Six wires leave a servo motor's top face through this block, which carries a cable gland and must be watertight and earthed. 6,000 a year. Origin: gland axis, on the painted top face; x runs forward.

- The top is three housings in a row, with seams at x = −4 and −11. Only the middle one has screw holes: M3, at x = −7.5, y = ±15.5.
- Bare milled pads, 36 wide and 0.4 deep, lie at x = −4 to 9 and −15.8 to −11. Their corners away from the seams have a 3 mm radius.
- The wires come up through a slot at x = 1.75, 12 long across the motor and 6.5 wide.
- Round the slot lies a flat rubber seal, 2.2 wide and 2 thick, on the front pad. It wants squeezing to 1.6. Its sleeve, 11.9 × 6.4 outside, stands 3.2 mm up from the pad into the block and keeps the wires off the edges.
- The gland has an M14 × 1.5 thread, 4 long, and seals on the block's top with a flat rubber ring 16.5 across.
- The M3 × 14 screws have captive spring washers, 0.8 mm thick, and 6.6 mm of thread below the top face.

The block has a slot, ledges and hollows that would take long to mill, so it is die-cast in A380 and machined only where it seals, stands or takes a thread or a screw.

It must not rock on three housings. Four soles, two in front of the screws and two behind, reach 0.7 mm down onto the bare pads, while the rest stays 0.3 mm above the paint. They are faced and left bare, so they also carry the earth. A recess 0.9 mm deep is cut in the same set-up; with the soles' 0.7 mm it leaves exactly 1.6 mm for the seal.

The slot opens into the gland's thread above a floor at 2.5 mm, which the recess leaves 1.6 mm thick. Ledges at 7.3 mm carry the screws and leave them about 5.6 mm in the thread. Three pockets, 8 mm deep, thin the heavy parts of the casting against shrinkage holes.

The model, in build123d:

```python
"""Power outlet. z = 0 is the block's underside, 0.3 above the painted top face."""

import functools
import math
from build123d import *

FLANGE_L = 16
FRAME_L = 73
BRACKET_L = 7
FRAME_AT = FLANGE_L
BRACKET_AT = FRAME_AT + FRAME_L
STOCK = 0.5  # left on die castings where they are machined
COVER_DRAFT = 1.5
CORE_DRAFT = 2.5
CORED_UNDER, PIN_TIP_R = 0.3, 0.8  # a cored lead's mouth is so much smaller in radius than its drill
PITCH = {2.5: 0.45, 3: 0.5, 4: 0.7, 5: 0.8, 14: 1.5}
CLEAR = {2.5: 2.9, 3: 3.4, 4: 4.5, 5: 5.5}
LEAD_SLOT_AT, LEAD_SLOT_W, LEAD_SLOT_L = 83.25, 6.5, 12  # under the power outlet
GLAND_AT = 85
BLOCK_REAR, BLOCK_FRONT, BLOCK_W, BLOCK_H, BLOCK_R = 16, 9.2, 37, 11.1, 1.5  # measured from the gland's axis
LEDGE_H, LEDGE_Y, LEDGE_END = 7.3, 12, 2.5
BLOCK_SCREW = 3
BLOCK_SCREW_SPAN = 31
BLOCK_SCREW_AT = BRACKET_AT + BRACKET_L / 2
PAD_DEPTH = 0.4
BLOCK_AIR = 0.3
SOLES = ((2.6, 13.5, 12.2, 8.4, 3), (-13.9, 13.5, 3.2, 6, 1.2))  # x, y, length, width, corner
POWER_GASKET_GAP = 1.6
POWER_GASKET_LAND = 2.2
POWER_GASKET_PLAY = 0.2
BLOCK_POCKETS, BLOCK_POCKET_H = ((3, 13.5, 8.4, 6), (3, -13.5, 8.4, 6), (-11.6, 0, 5, 19)), 8  # x, y, length, width
GLAND_THREAD = 14
GLAND_TAP_DEPTH = 6.3
GLAND_FLOOR = 2.5
UP = (Align.CENTER, Align.CENTER, Align.MIN)


def tan(degrees):
    return math.tan(math.radians(degrees))


def core_pin(d, depth):
    """A die's tapered pin, d across at z = 0, reaching depth upward."""
    with BuildPart() as pin:
        Cone(d / 2, d / 2 - depth * tan(CORE_DRAFT), depth, align=UP)
        fillet(pin.edges().sort_by(Axis.Z)[-1], PIN_TIP_R)
    return pin.part


BLOCK_SCREW_XY = [(GLAND_AT - BLOCK_SCREW_AT, side * BLOCK_SCREW_SPAN / 2) for side in (-1, 1)]
LEAD_SLOT_X = GLAND_AT - LEAD_SLOT_AT
SOLE_H, GLAND_CORE_FLOOR = BLOCK_AIR + PAD_DEPTH, GLAND_FLOOR + STOCK


def lead_slot(grow=0):
    with BuildSketch() as slot:
        with Locations((LEAD_SLOT_X, 0)):
            SlotOverall(LEAD_SLOT_L + 2 * grow, LEAD_SLOT_W + 2 * grow, rotation=90)
    return slot.sketch


def block_cores(grow=0):
    """What the die's lower half forms in the power outlet: the way for the wires and three pockets"""
    with BuildPart() as cores:
        extrude(lead_slot(0.1 + grow), GLAND_CORE_FLOOR, taper=CORE_DRAFT)
        with BuildSketch(Plane.XY.offset(-SOLE_H - STOCK)):
            for x, y, length, width in BLOCK_POCKETS:
                with Locations((x, y)):
                    RectangleRounded(length + 2 * grow, width + 2 * grow, BLOCK_R + grow)
        extrude(amount=SOLE_H + STOCK + BLOCK_POCKET_H + grow, taper=CORE_DRAFT)
        fillet(cores.edges().group_by(Axis.Z)[-1], PIN_TIP_R)
    return cores.part


@functools.cache
def power_outlet_casting():
    core = (GLAND_THREAD - PITCH[GLAND_THREAD]) / 2 - CORED_UNDER
    with BuildPart() as block:
        with BuildSketch():
            with Locations(((BLOCK_FRONT - BLOCK_REAR) / 2, 0)):
                RectangleRounded(BLOCK_REAR + BLOCK_FRONT, BLOCK_W, BLOCK_R)
        extrude(amount=BLOCK_H, taper=COVER_DRAFT)
        fillet(block.faces().sort_by(Axis.Z)[-1].edges(), 0.6)
        # ledges for the two screws
        with BuildSketch(Plane.XY.offset(LEDGE_H)):
            with Locations([(-LEDGE_END - BLOCK_REAR, side * (LEDGE_Y + BLOCK_REAR)) for side in (-1, 1)]):
                RectangleRounded(2 * BLOCK_REAR, 2 * BLOCK_REAR, BLOCK_R)
        extrude(amount=BLOCK_H, taper=-CORE_DRAFT, mode=Mode.SUBTRACT)
        with Locations((0, 0, BLOCK_H)):
            add(core_pin(2 * core, BLOCK_H - GLAND_CORE_FLOOR), rotation=(180, 0, 0), mode=Mode.SUBTRACT)
        with BuildSketch(Plane.XY.reverse()):
            for x, y, length, width, corner in SOLES:
                with Locations((x, y), (x, -y)):
                    RectangleRounded(length, width, corner)
        extrude(amount=SOLE_H + STOCK, taper=2 * CORE_DRAFT)
        add(block_cores(), mode=Mode.SUBTRACT)
    return block.part


with BuildPart() as block:
    add(power_outlet_casting())
    # the soles and the gasket's recess are cut in one set-up
    split(bisect_by=Plane.XY.offset(-SOLE_H))
    extrude(lead_slot(POWER_GASKET_LAND + POWER_GASKET_PLAY), POWER_GASKET_GAP - SOLE_H, mode=Mode.SUBTRACT)
    with Locations((0, 0, BLOCK_H)):
        CounterBoreHole((GLAND_THREAD - PITCH[GLAND_THREAD]) / 2, GLAND_THREAD / 2, GLAND_TAP_DEPTH, BLOCK_H - GLAND_FLOOR)
    with Locations(BLOCK_SCREW_XY):
        Hole(CLEAR[BLOCK_SCREW] / 2)

result = block.part
```
